Design the load-bearing core of a waiter robot's arm; left and right should be the same piece, 1,000 a year. Datum: the elbow, where the upright and forward axes cross; z up.

It is welded under a shoulder beam whose lower face is at z 161.5. Forward it carries two upright tray posts, 146 and 258 mm from the elbow. Each post is 12 in diameter, its foot at z 12.5, with a 5.9 spigot 2 mm long for welding. Ribs in the hand cover steady the arm at 268 mm.

M4 screws for the covers cross it fore and aft at z 96.5, and vertically at 85, 180 and 240 mm. The covers leave 35 mm across at the hand.

When a guest leans on the loaded tray, the front post presses down with about 320 N while the rear one is nearly free. The arms never move.

Round tube bent once makes the whole arm without a joint at the elbow. I use 25 × 2 in S235, with a bend radius of 50, twice the diameter. It is powder coated with the frame after welding.

The upright limb sees 320 × 0.258 = 82 N m along its whole length. The cover's screw crosses it fore and aft, just where the walls are stressed most. With the two 4.5 holes taken out, the section modulus falls from 770 to 580 mm³, so the stress is 141 MPa against a yield of 235.

The forward limb runs to 270 mm, just past the ribs in the hand. The post holes, 6 in diameter, go through the upper wall only, so the spigots set the posts upright for welding and the lower wall stays whole. The tube is symmetrical about its own plane, which is why one piece serves both arms.

CAD program (build123d, mm):

```python
"""Arm tube. About the elbow."""

from build123d import *

UP = (Align.CENTER, Align.CENTER, Align.MIN)
CLEAR = {3: 3.4, 4: 4.5, 5: 5.5, 6: 6.6, 8: 9}  # clearance holes, ISO 273 medium
PELVIS_PLATE, PELVIS_PLATE_Z = (180, 80, 6), 909
BOX = 40
BEAM_Z = 1165
ARM_X, ARM_Z, ARM_D, ARM_WALL, ELBOW_R, ARM_REACH = 147, 983.5, 25, 2, 50, 270
ARM_POSTS_S = (146, 258)
UPPER_ARM_BOLTS = ((ARM_X, 1080, ARM_D / 2, 10), (ARM_X - 8, BEAM_Z + 4, BOX / 2, 15))
FOREARM_BOLTS = ((0, 85, ARM_D / 2, 0), (0, 180, ARM_D / 2, 0))
HAND_BOLTS = ((0, 240, ARM_D / 2, 0), (7.5, 280, 0, 0))
POST_SPIGOT = 6


def bent_tube(points, d, wall, radius):
    with BuildPart(mode=Mode.PRIVATE) as tube:
        with BuildLine():
            path = FilletPolyline(*points, radius=radius)
        with BuildSketch(Plane(path @ 0, z_dir=path % 0)):
            Circle(d / 2)
            Circle(d / 2 - wall, mode=Mode.SUBTRACT)
        sweep()
    return tube.part


SPINE_Z = (PELVIS_PLATE_Z + PELVIS_PLATE[2], BEAM_Z - BOX / 2)

with BuildPart() as tube:
    add(bent_tube([(0, 0, SPINE_Z[1] - ARM_Z), (0, 0, 0), (0, -ARM_REACH, 0)], ARM_D, ARM_WALL, ELBOW_R))
    with Locations(Plane((0, 0, UPPER_ARM_BOLTS[0][1] - ARM_Z), z_dir=(0, 1, 0)), *(Plane((0, -s, 0)) for _, s, y, _ in FOREARM_BOLTS + HAND_BOLTS if y)):
        Cylinder(CLEAR[4] / 2, 2 * ARM_D, mode=Mode.SUBTRACT)
    with Locations(*((0, -s, 0) for s in ARM_POSTS_S)):  # upper wall only: for the spigots of the tray's posts
        Cylinder(POST_SPIGOT / 2, ARM_D, align=UP, mode=Mode.SUBTRACT)

result = tube.part
```
